- One side of a track chain's link; it joins a bushing to the next pin, carries a shoe, and is the rail for the rollers.
- Datum: the line through both joints, and the chain's middle plane.
- Joints 117 mm apart: bushing 35.09 mm, pin 22.09 mm.
- Shoe: flat, 28 mm to one side of the line. Rail: 36 mm to the other.
- The sprocket needs 21 mm free from the middle plane. Neighbouring links overlap side by side, 1 mm apart, and swing up to 35 degrees.
- Roller flanges run outside the rail, from 44 mm out, and come within 25 mm of the line.
- A pair of seal washers, 29.5 mm across, sits round the pin between link and bushing: 3 mm high when free, 2.0 to 2.4 mm in the joint. The bushing ends 31.8 mm from the middle plane.
- Pull: 16.6 kN a link at worst. 16,800 a year; stones and mud.

Links in one line have to pass each other at the joints, so this one is offset: the bushing end lies 21 to 31 mm from the middle plane, the pin end 32 to 42 mm. The rail runs 12 mm past each joint, so neighbours overlap and a roller never meets a gap.

Ten millimetres is a short grip on a pin. A raised hub takes the pin end out to 48 mm; its 18 mm radius stays clear of the roller flanges. A 30 mm counterbore, 2 mm deep, holds the washers.

The bushing end is weakest: toward the shoe only 8 mm of steel is left beside the hole. Half of 16.6 kN gives some 100 MPa there, plus the press fit's own stress.

At this number forging pays, and it forms the offset with 5 degrees of draft. Rail, shoe seat and joint faces are machined, and the bores ground for 0.09 mm press fits. The boron steel hardens right through for wear, yet is low enough in carbon to weld to the shoe with preheat.

CAD program (FreeCAD, mm):

```python
"""Left chain link."""

import math
import FreeCAD as App
import Part
from FreeCAD import Vector

PITCH = 117
LINK_SEAT, LINK_RAIL = 28, 36  # from the pin line to the shoe, and to the rail
LINK_IN, LINK_OUT, LINK_GAP = 21, 42, 1  # from the chain's middle plane to a link's two sides; gap between overlapping ends
LINK_SPLIT = (LINK_IN + LINK_OUT) / 2
BUSH_BOSS, PIN_BOSS, LINK_RELIEF = 26, 24, 40  # radii
PIN_HUB_R, PIN_HUB_U, PIN_HUB_ROOT = 18, 48, 2  # a raised hub lengthens the grip on the pin
RAIL_TIP, RAIL_HEEL, SEAT_HALF, LINK_WINDOW = 12, 33, 27, 30
LINK_DRAFT, LINK_BEVEL = 5, 0.8
BUSHING_D = 35
PIN_D = 22
WASHER_SEAT_D = 30
WASHER_SUNK = 2
WASHER_LEAD = 0.3


def sind(angle):
    return math.sin(math.radians(angle))


def cosd(angle):
    return math.cos(math.radians(angle))


def tand(angle):
    return math.tan(math.radians(angle))


def polar(r, angle, about):
    return about + Vector(r * cosd(angle), r * sind(angle), 0)


def link_plate(end, boss, stock):
    """The drafted half of a link that holds the bushing (end = -1) or the pin (end = 1)."""
    centre, low, high = Vector(PITCH / 2, 0, 0), -LINK_RAIL - stock, LINK_SEAT + stock
    tip, dip = Vector(PITCH / 2 + RAIL_TIP, low, 0), Vector(SEAT_HALF + 8, boss - 5, 0)
    thick = LINK_SPLIT - LINK_IN
    inset = thick * tand(LINK_DRAFT)
    axis, rise = Vector(0, 0, 1), Vector(0, 0, thick)

    def touch(point, way):
        arm = point - centre
        bearing = math.degrees(math.atan2(arm.y, arm.x))
        return bearing + way * math.degrees(math.acos(boss / arm.Length))

    start, stop = touch(tip, 1), touch(dip, -1)
    corners = [
        polar(boss, stop, centre),
        dip,
        Vector(SEAT_HALF, high, 0),
        Vector(-SEAT_HALF, high, 0),
        Vector(-SEAT_HALF, 0, 0),
        Vector(-RAIL_HEEL, 0, 0),
        Vector(-RAIL_HEEL, low, 0),
        tip,
        polar(boss, start, centre),
    ]
    inward = [axis.cross(b - a).normalize() for a, b in zip(corners, corners[1:])]
    inward = [inward[0]] + inward + [inward[-1]]

    # each side's drafted end points; the pin half has a conical corner at the dip
    arrive, leave = [], []
    for i, corner in enumerate(corners):
        m, n = inward[i], inward[i + 1]
        if end > 0 and i == 1:
            arrive.append(corner + m * inset + rise)
            leave.append(corner + n * inset + rise)
        else:
            point = corner + (m + n) * (inset / (1 + m.dot(n))) + rise
            arrive.append(point)
            leave.append(point)

    faces, base, top = [], [], []
    for i in range(len(corners) - 1):
        a, b = corners[i], corners[i + 1]
        if end > 0 and i == 1:
            m, n = inward[i], inward[i + 1]
            middle = dip + (m + n).normalize() * inset + rise
            top.append(Part.Arc(arrive[i], middle, leave[i]).toShape())
            slope = Part.LineSegment(dip, arrive[i]).toShape()
            faces.append(slope.revolve(dip, Vector(0, 0, -1), math.degrees(m.getAngle(n))))
        base.append(Part.LineSegment(a, b).toShape())
        top.append(Part.LineSegment(leave[i], arrive[i + 1]).toShape())
        faces.append(Part.Face(Part.makePolygon([a, b, arrive[i + 1], leave[i], a])))

    base.append(Part.Arc(corners[-1], polar(boss, 45, centre), corners[0]).toShape())
    top.append(Part.Arc(arrive[-1], polar(boss - inset, 45, centre) + rise, leave[0]).toShape())
    slope = Part.LineSegment(corners[-1], arrive[-1]).toShape()
    faces.append(slope.revolve(centre, axis, stop - start))
    faces += [Part.Face(Part.Wire(base)), Part.Face(Part.Wire(top))]

    plate = Part.makeSolid(Part.makeShell(faces))
    plate = plate.cut(Part.makeCone(LINK_RELIEF, LINK_RELIEF + inset, thick, Vector(-PITCH / 2, 0, 0)))
    if end < 0:
        plate = plate.rotated(Vector(0, 0, 0), Vector(0, 1, 0), 180)
    return plate.translated(Vector(0, 0, LINK_SPLIT))


def link_forging(stock=2):
    """The offset link as forged, with stock on rail and seat."""
    link = link_plate(-1, BUSH_BOSS, stock).fuse(link_plate(1, PIN_BOSS, stock))
    hub_h = PIN_HUB_U - LINK_OUT
    hub = Part.makeCone(PIN_HUB_R + hub_h * tand(LINK_DRAFT), PIN_HUB_R, hub_h, Vector(PITCH / 2, 0, LINK_OUT))
    link = link.fuse(hub).removeSplitter()
    root = [
        e for e in link.Edges
        if len(e.Vertexes) == 1 and isinstance(e.Curve, Part.Circle) and abs(e.CenterOfMass.z - LINK_OUT) < 1e-3
    ]
    return link.makeFillet(PIN_HUB_ROOT, root)


def make_left_link():
    bush, pin, seat, gap = BUSHING_D / 2, PIN_D / 2, WASHER_SEAT_D / 2, LINK_GAP / 2
    link = link_forging()
    link = link.common(
        Part.makeBox(2 * PITCH, LINK_SEAT + LINK_RAIL, PITCH, Vector(-PITCH, -LINK_RAIL, LINK_SPLIT - PITCH / 2))
    )  # rail and shoe seat

    cuts = []
    for x in (-PITCH / 2, PITCH / 2):
        # the faces that overlap the neighbours
        cuts.append(Part.makeCylinder(LINK_RELIEF - 0.1, LINK_GAP, Vector(x, 0, LINK_SPLIT - gap)))

    cuts.append(Part.makeCylinder(bush, PITCH, Vector(-PITCH / 2, 0, 0)))
    cuts.append(Part.makeCone(bush + LINK_BEVEL, bush, LINK_BEVEL, Vector(-PITCH / 2, 0, LINK_IN)))

    cuts.append(Part.makeCylinder(pin, PITCH, Vector(PITCH / 2, 0, 0)))
    cuts.append(Part.makeCone(pin, pin + LINK_BEVEL, LINK_BEVEL, Vector(PITCH / 2, 0, PIN_HUB_U - LINK_BEVEL)))
    washer = Vector(PITCH / 2, 0, LINK_SPLIT + gap)
    cuts.append(Part.makeCylinder(seat, WASHER_SUNK, washer))
    cuts.append(Part.makeCone(seat + WASHER_LEAD, seat, WASHER_LEAD, washer))

    cuts.append(Part.makeCylinder(LINK_WINDOW / 2, PITCH))
    for tool in cuts:
        link = link.cut(tool)
    return link.removeSplitter()


result = make_left_link()
Part.show(result)
```
